A small toy motor needs a first gear on its shaft, which is 2 mm thick, knurled and 9.5 mm long from the motor's face. The gear has 9 teeth of module 0.5 and drives a 36-tooth nylon crown gear whose axis crosses the shaft at a right angle, 13.8 mm from the motor's face. The crown's teeth lie between 8.9 and 10.3 mm from that axis. The motor's nose stands 1.6 mm out from its face. The motor runs at about 10,000 rpm and gives at most 1.08 mN·m, in a greased case. Yearly need: 400,000.

The tooth force is only 1.08 / 2.25 = 0.48 N, so a moulded gear is strong enough. Acetal runs well against the nylon crown.

Nine teeth are few. With standard proportions the root would leave 0.65 mm over the bore and the flanks would be undercut. A profile shift of 0.45 raises the root to 3.7 mm across and leaves 0.87 mm.

The bore is 1.95 mm, a press fit of 0.05 mm on the knurled shaft, with a lead-in at both ends so that it can go on either way round. The crown's teeth pass 3.5 to 4.9 mm from the motor's face. A length of 4.8 mm, set 2 mm from that face, covers them with at least 1.5 mm to spare on each side. The motor's nose is nearer: the gear clears it by only 2 - 1.6 = 0.4 mm and would rub on it if pressed on further, so the press needs a stop that holds the 2 mm to within 0.2 mm.

The model, in FreeCAD:

```python
"""Pinion."""

import FreeCAD as App
import Part
from FreeCAD import Vector
from math import acos, cos, degrees, pi, radians, sin, tan

MODULE, PRESSURE_ANGLE, THINNING = 0.5, 20, 0.05
PINION_ADDENDUM = 0.9  # the teeth stay in mesh with all bearing play taken up
PINION_TEETH = 9
PINION_SHIFT = 0.45
PINION_L = 4.8
PINION_BORE = 1.95


def slope(angle):
    return tan(radians(angle))


def polar(r, angle):
    return Vector(r * cos(radians(angle)), r * sin(radians(angle)), 0)


def turned(*corners):
    """A solid of revolution about z through corners (radius, z)."""
    points = [Vector(r, 0, z) for r, z in corners]
    face = Part.Face(Part.makePolygon(points + points[:1]))
    return face.revolve(Vector(0, 0, 0), Vector(0, 0, 1), 360)


def pitch_r(teeth):
    return MODULE * teeth / 2


def tooth_angle(teeth, shift, r):
    """Half the angle, in radians, that an involute tooth spans at radius r."""
    involute = lambda a: tan(a) - a
    base = pitch_r(teeth) * cos(radians(PRESSURE_ANGLE))
    thick = MODULE * (pi / 2 + 2 * shift * slope(PRESSURE_ANGLE)) - THINNING
    return thick / (2 * pitch_r(teeth)) + involute(radians(PRESSURE_ANGLE)) - involute(acos(min(base / r, 1)))


def root_r(teeth, shift):
    return pitch_r(teeth) + MODULE * (shift - 1.25)


def spur(teeth, shift):
    """The outline of a spur gear, with a tooth on +x."""
    root, tip = root_r(teeth, shift), pitch_r(teeth) + MODULE * (shift + PINION_ADDENDUM)
    start = max(pitch_r(teeth) * cos(radians(PRESSURE_ANGLE)), root)
    middle = (start + tip) / 2
    at = lambda k, side, r: polar(r, 360 * k / teeth + side * degrees(tooth_angle(teeth, shift, r)))
    edges = []
    for k in range(teeth):
        if start > root:
            edges.append(Part.makeLine(at(k, -1, root), at(k, -1, start)))
        edges.append(Part.Arc(at(k, -1, start), at(k, -1, middle), at(k, -1, tip)).toShape())
        edges.append(Part.makeLine(at(k, -1, tip), at(k, 1, tip)))
        edges.append(Part.Arc(at(k, 1, tip), at(k, 1, middle), at(k, 1, start)).toShape())
        if start > root:
            edges.append(Part.makeLine(at(k, 1, start), at(k, 1, root)))
        edges.append(Part.makeLine(at(k, 1, root), at(k + 1, -1, root)))
    return Part.Face(Part.Wire(edges))


def bore(d, z0, z1, lead=0.25):
    """A through bore with a lead-in at both ends."""
    return turned((0, z0), (d / 2 + lead, z0), (d / 2, z0 + lead), (d / 2, z1 - lead), (d / 2 + lead, z1), (0, z1))


gear = spur(PINION_TEETH, PINION_SHIFT).extrude(Vector(0, 0, PINION_L))
gear = gear.cut(bore(PINION_BORE, 0, PINION_L))

result = gear
Part.show(result)
```
